- Seats the vent valve in the floor of a vacuum piston. When open it passes air into the hollow piston above.
- Datum: the floor's upper face, z = 0 upward. The floor has a 30 mm bore and 14 mm of depth.
- Rubber disc, 15.5 x 2 mm, moves along the axis. Its underside has room to travel from z = 3.75 to -11.25 mm, and the sealing face should lie 0.25 mm above the lower end. A light spring seats the disc and the vacuum holds it down; it sinks in by less than that 0.25 mm. A 5.5 mm stem tip passes down through the opening.
- Above: a cam flange 49 mm across rests at z = 8. Its 21.85 mm spigot reaches down 1.5 mm and must be centred.
- Four M5 screws on a 20 mm radius hold the stack.
- A neighbouring valve comes within 26.5 mm of the axis.
- Vacuum up to 1 bar below; no leak round the outside.
- 200 a year.

The disc's travel fixes the sealing face at z = -11 mm, deep in the floor, so the part is a flanged sleeve. Loads are small, so turned aluminium does.

The opening is 12 mm, and the disc laps it by 1.75 mm all round. Air above presses the disc down, so vacuum helps it seal. Past the stem tip 89 mm² stays free.

The 22 mm chamber lets air flow round the disc and also centres the cam's spigot. Two 5 mm cross holes make four outlets, 79 mm² in all. They lie between the screws and just under the spigot.

A 29.9 mm pilot fits the floor's bore. Its groove, 26.8 mm at the root, squeezes a 2 mm O-ring to 1.6 mm and leaves a 2.4 mm wall. The 49 mm flange matches the cam and clears the neighbouring valve.

The model, in build123d:

```python
"""Valve seat."""

from build123d import *

CLEAR = {3: 3.4, 4: 4.5, 5: 5.5, 6: 6.6, 8: 9, 10: 11}
EDGE = 0.5  # broken edge and lead-in
CUP_FLOOR = 16
CUP_RELIEF = 2
VALVE_D = 49
VALVE_SCREW_R = 20
SEAT_PILOT_D, SEAT_H, SEAT_ROOM_D, SEAT_HOLE, SEAT_T, SEAT_VENT_D = 30, 8, 22, 12, 3, 5
SEAT_RING_ROOT, SEAT_RING_W, SEAT_RING_Z = 26.8, 2.65, -8  # groove for a 26.5 x 2 O-ring
SEAT_PILOT = CUP_FLOOR - CUP_RELIEF


def half_section(*corners):
    """The half section of a round piece through its (radius, z) corners; a third number chamfers that corner."""
    points = []
    for before, corner, after in zip(corners[-1:] + corners[:-1], corners, corners[1:] + corners[:1]):
        here = Vector(corner[:2])
        points += [here + (Vector(other[:2]) - here).normalized() * corner[2] for other in (before, after)] if len(corner) > 2 else [here]
    with BuildSketch(Plane.XZ) as section:
        with BuildLine():
            Polyline(*points, close=True)
        make_face()
    return section.sketch


def ring_of(radius, start=0):
    """Four places on a circle."""
    return [tuple(Vector(radius, 0).rotate(Axis.Z, start + 90 * k))[:2] for k in range(4)]


pilot, root = (SEAT_PILOT_D - 0.1) / 2, SEAT_RING_ROOT / 2
with BuildPart() as part:
    revolve(half_section((SEAT_HOLE / 2, -SEAT_PILOT), (pilot, -SEAT_PILOT, EDGE), (pilot, SEAT_RING_Z), (root, SEAT_RING_Z), (root, SEAT_RING_Z + SEAT_RING_W),
                         (pilot, SEAT_RING_Z + SEAT_RING_W), (pilot, 0), (VALVE_D / 2, 0, EDGE), (VALVE_D / 2, SEAT_H, EDGE), (SEAT_ROOM_D / 2, SEAT_H, EDGE),
                         (SEAT_ROOM_D / 2, SEAT_T - SEAT_PILOT), (SEAT_HOLE / 2, SEAT_T - SEAT_PILOT)))
    with Locations(*ring_of(VALVE_SCREW_R, 45)):
        Hole(CLEAR[5] / 2)
    with Locations(Pos(0, 0, SEAT_H / 2) * Rot(0, 90, 0), Pos(0, 0, SEAT_H / 2) * Rot(90, 0, 0)):
        Hole(SEAT_VENT_D / 2)

result = part.part
```
